A hinge upright on a seat frame needs propping sideways. It is bent up from a 4 mm plate, with a 4 mm inside radius at the root. The seat's hinge pin is fixed in it 110 mm above the plate's top face; the pin's head, 12 mm across and 9 long, sticks out on your side.

Your part stands in the inner corner between upright and plate, 16° off square so that it stays on the narrowing plate. Along that line you have 100 mm of plate, measured from the upright. The pin takes 800 N down or 1,000 N fore and aft, and the seat gets pushed about sideways when it is tipped. Everything there is welded and then coated, outdoors. One per seat: 12,000 a year.

A flat triangular plate is enough, blanked from 4 mm S235, the same thickness as the upright and the plate. It needs no bending.

It is 103 mm high, so its top edge comes just under the pin's head, which begins at 110 - 6 = 104 mm. That props the upright right up to where the load enters. The gap to the head is 104 - 103 = 1 mm. With a height of 104 mm there would be none, and a blank or a bend that is a few tenths out would make the two foul each other. The foot is 96 mm long, almost as long as it is high, and spreads the push over the plate.

The inner corner is cut off by 5 mm to clear the bend's 4 mm radius. The top is left 8 mm wide and the toe 10 mm high, since sharp points would burn away in welding. The outer corners are rounded by 2 mm, which helps the die and the coating.

The model, in FreeCAD:

```python
"""Tall gusset."""

import FreeCAD as App
import Part
from FreeCAD import Vector

FRONT_T = 4
GUSSET_L = 96
GUSSET_TOP = 8
PIVOT_Z = 114
PIN_HEAD = (12, 9)
HEAD_GAP = 1  # under the pin's head, for blanking and bending tolerances

height = PIVOT_Z - PIN_HEAD[0] / 2 - FRONT_T - HEAD_GAP

points = [
    (FRONT_T + 1, 0),
    (GUSSET_L, 0),
    (GUSSET_L, 10),
    (GUSSET_TOP, height),
    (0, height),
    (0, FRONT_T + 1),
]
outline = Part.makePolygon([Vector(x, y, -FRONT_T / 2) for x, y in points + points[:1]])
plate = Part.Face(outline).extrude(Vector(0, 0, FRONT_T))

corners = [
    e
    for e in plate.Edges
    if abs(e.tangentAt(e.FirstParameter).z) > 0.99
    and (e.CenterOfMass.x > GUSSET_L - 0.01 or e.CenterOfMass.y > height - 0.01)
]
plate = plate.makeFillet(2, corners)

result = plate
Part.show(result)
```
